Under the syringe block of a laboratory pump, a seal must keep a spilled 10 mL syringe and 70 % ethanol away from a 28 × 37 mm belt opening and six screw holes in the sheet-steel deck. It lies in a groove in the block's underside, 5 mm wide and 1 mm deep, whose centreline is a 60 × 110 mm rectangle with 7 mm corner radii, and the screws pull block and deck together until they touch. The joint is static, at 5 to 40 °C, and 400 pumps are built a year.

The seal has to fill a shallow groove without holding the block off the deck, because direct contact there sets the block's height. Closed-cell foam does this: it yields easily and does not soak up liquid.

The section is 4 mm wide and 1.5 mm thick. When the block meets the deck, the foam is squeezed to 1 mm, by a third of its thickness. The width leaves 0.5 mm on each side of the groove, so the ring drops in without stretching.

Solid rubber of this section would not work. It has 4 × 1.5 = 6 mm² to fit into 5 × 1 = 5 mm² of groove, and rubber hardly changes its volume, whereas foam does.

The ring is laser-cut from sheet in one piece, which needs no cutting die for 400 a year and leaves no butt joint to leak. Its centreline and corners follow the groove.

The part in OpenSCAD (millimetres):

```openscad
// Deck gasket, lying on the deck at z = 0. x runs from one face of the block,
// which is 70 mm thick (HOLDER_T), so the ring's centre is at x = 35, y = 0.

$fn = 96;

HOLDER_T = 70;
GASKET = [60, 110];
GASKET_R = 7;
GASKET_W = 4;
GASKET_T = 1.5;

module rounded_rectangle(size, r) {
    offset(r = r)
        square([size[0] - 2 * r, size[1] - 2 * r], center = true);
}

module gasket_band(width) {
    translate([HOLDER_T / 2, 0])
        difference() {
            rounded_rectangle([GASKET[0] + width, GASKET[1] + width], GASKET_R + width / 2);
            rounded_rectangle([GASKET[0] - width, GASKET[1] - width], GASKET_R - width / 2);
        }
}

// closed-cell EPDM, squeezed by a third
linear_extrude(height = GASKET_T)
    gasket_band(GASKET_W);
```
